A worm shaft runs in two taper roller bearings, and an end cover closes its housing at one end. The cover's spigot bears on the bearing's outer ring. This piece lies between cover and housing, and has two jobs: to keep the oil in, and to set the worm's end play to 0.05 to 0.1 mm.

Datum: the worm's axis.
- Housing: machined face 93 mm across, with a bore of 47 whose mouth widens to 50.
- Cover: 73 across, spigot just under 47.
- Three M5 screws on a circle of 60, evenly spaced.
- Machining tolerances add up so that the gap to be filled lies between 0.3 and 0.8 mm.
- Mineral gear oil inside, workshop dust outside.
- Needed: 300 a year.

One flat ring can both seal and shim, if it comes in several thicknesses. I cut it from oil-proof gasket card, nominally 0.5 thick and stocked from 0.3 to 0.8. The fitter measures the play and picks the one that leaves 0.05 to 0.1.

The outside is 73, flush with the cover, so nothing sticks out to be torn. The bore is 47.5. It clears the spigot all round, so that card can't be pinched between spigot and bore and upset the play.

The three holes are 6 across for M5 screws. That half millimetre a side lets the card settle on the spigot without being dragged by a thread. Between the housing's mouth and a screw hole, 30 − 3 − 25 = 2 mm of card is clamped to hold the oil.

The part in CadQuery (millimetres):

```python
"""Cover gasket."""

import cadquery as cq

WORM_BEARING = (20, 47, 15.25)
SHIM_T, SHIM_HOLE = 0.5, 6  # the gasket is picked from 0.3 to 0.8 thick, to leave the worm 0.05 to 0.1 of end play
COVER_D = 73
COVER_SCREW_R = 30

bore = WORM_BEARING[1]
outside = COVER_D
hole = SHIM_HOLE

gasket = (
    cq.Workplane("XY")
    .circle(outside / 2)
    .circle((bore + 0.5) / 2)
    .extrude(SHIM_T)
    .faces(">Z")
    .workplane(origin=(0, 0, 0))
    .polarArray(COVER_SCREW_R, 0, 360, 3)
    .hole(hole)
)

result = gasket
```
